A gearbox in a robot's base turns the tool through a shaft with universal joints. This part joins the gearbox to the upper joint. The datum is the gearbox's output face, which looks down.

- Gearbox: face 40 across; recess Ø20, 4 deep; M5 threads on Ø31.5, free at 0, 90, 180 and 270°; a Ø5 dowel at 45°.
- Joint hub: bore 10 U6, outside 22, 12 long, pressed on, with a 3 x 3 x 10 key at 0°.
- It passes through a 52 mm opening together with the shaft.
- 13 N m peak, either way, with the joint bent up to 40.3°.
- Damp air above goods; 200 a year.

A bent joint loads its shaft in bending as well as torsion: 13 × tan 40.3° = 11 N m on top of the 13. In a plain 10 mm stub that gives 112 MPa of bending and 66 of shear, together about 160 MPa before the keyway is counted. Stainless 420 yields at roughly twice that without hardening, but the torque comes either way, so fatigue decides. Root, keyway and press fit about double the stress, to 320 MPa, and soft 420 bears only some 300 without end; it also stains in damp air. A stub of it would have no margin and could crack in time. The joint's bore fixes the 10 mm, so the steel has to make up for it: the stub is of 17-4 PH, aged to 1,070 MPa (H1025). That bears about 500, 1.5 times what the notches see, and needs no paint over the goods. It is turned from bar that is already aged, so no heat treatment follows the grinding.

The stub is 12 long, like the joint's hub, with a 0.4 radius at its root and a keyway 1.8 deep. It is ground to h6, since the press fit carries the torque and the key sets the joint's angle.

The flange is 40 across and 6 thick, with a 19.96 pilot 3 long. M5 cap heads on Ø31.5 reach in to a radius of 11.5 and clear the joint's hub by 0.5. The dowel's hole has 0.03 of play and the pilot 0.04, so the two centre the stub together, within 0.02; the universal joint takes that up.

The part in CadQuery (millimetres):

```python
"""Drive stub. From the gearbox's output face, at z = 0, down to the upper universal joint; it comes out with the shaft, through the 52 mm opening."""

from math import cos, radians, sin
import cadquery as cq

SLIP = 0.04
LEAD = 0.5
DOWEL_PLAY = 0.03  # a dowel beside a pilot is pressed in one piece, and has this play in the other
CLEAR = {2.5: 2.9, 3: 3.4, 4: 4.5, 5: 5.5, 6: 6.6, 8: 9, 10: 11}
OUTPUT_D = 40
OUTPUT_PILOT = 20
OUTPUT_PCD = 31.5
OUTPUT_DOWEL = 5
HUB_PILOT = 3
JOINT_BORE = 10
JOINT_HUB = 12
JOINT_KEY = (3, 10)
KEYWAY_DEPTHS = (1.8, 1.4)
STUB_T, STUB_ROUND = 6, 0.4  # 13 Nm of torsion and 11 of bending give 160 MPa in a plain stub, and 320 at its notches: hence 17-4 PH, H1025


def polar(radius, angle):
    return radius * cos(radians(angle)), radius * sin(radians(angle))


OUTPUT_PIN = polar(OUTPUT_PCD / 2, 45)


def joint_key():
    """As it lies in the +x side of the stub."""
    side, length = JOINT_KEY
    return (
        cq.Workplane("YZ", origin=(JOINT_BORE / 2 - KEYWAY_DEPTHS[0], 0, -STUB_T - JOINT_HUB / 2))
        .slot2D(length, side, 90)
        .extrude(side)
    )


def joint_stub():
    """The ground seat of a universal joint's hub, below the flange."""
    return (
        cq.Workplane("XY", origin=(0, 0, -STUB_T - JOINT_HUB))
        .circle(JOINT_BORE / 2)
        .extrude(JOINT_HUB)
        .faces("<Z")
        .edges()
        .chamfer(LEAD)
    )


flange = (
    cq.Workplane("XY", origin=(0, 0, -STUB_T))
    .circle(OUTPUT_D / 2)
    .extrude(STUB_T)
    .faces("<Z")
    .edges()
    .chamfer(LEAD)
)
pilot = (
    cq.Workplane("XY")
    .circle((OUTPUT_PILOT - SLIP) / 2)
    .extrude(HUB_PILOT)
    .faces(">Z")
    .edges()
    .chamfer(LEAD)
)

# The stub's root is the only edge in this box
root = cq.selectors.BoxSelector(
    (-JOINT_BORE, -JOINT_BORE, -STUB_T - 0.1),
    (JOINT_BORE, JOINT_BORE, -STUB_T + 0.1),
    boundingbox=True,
)

part = flange.union(pilot).union(joint_stub()).edges(root).fillet(STUB_ROUND).cut(joint_key())

result = (
    part.copyWorkplane(cq.Workplane("XY"))
    .polarArray(OUTPUT_PCD / 2, 0, 360, 4)
    .hole(CLEAR[5])
    .copyWorkplane(cq.Workplane("XY"))
    .pushPoints([OUTPUT_PIN])
    .hole(OUTPUT_DOWEL + DOWEL_PLAY)
)
```
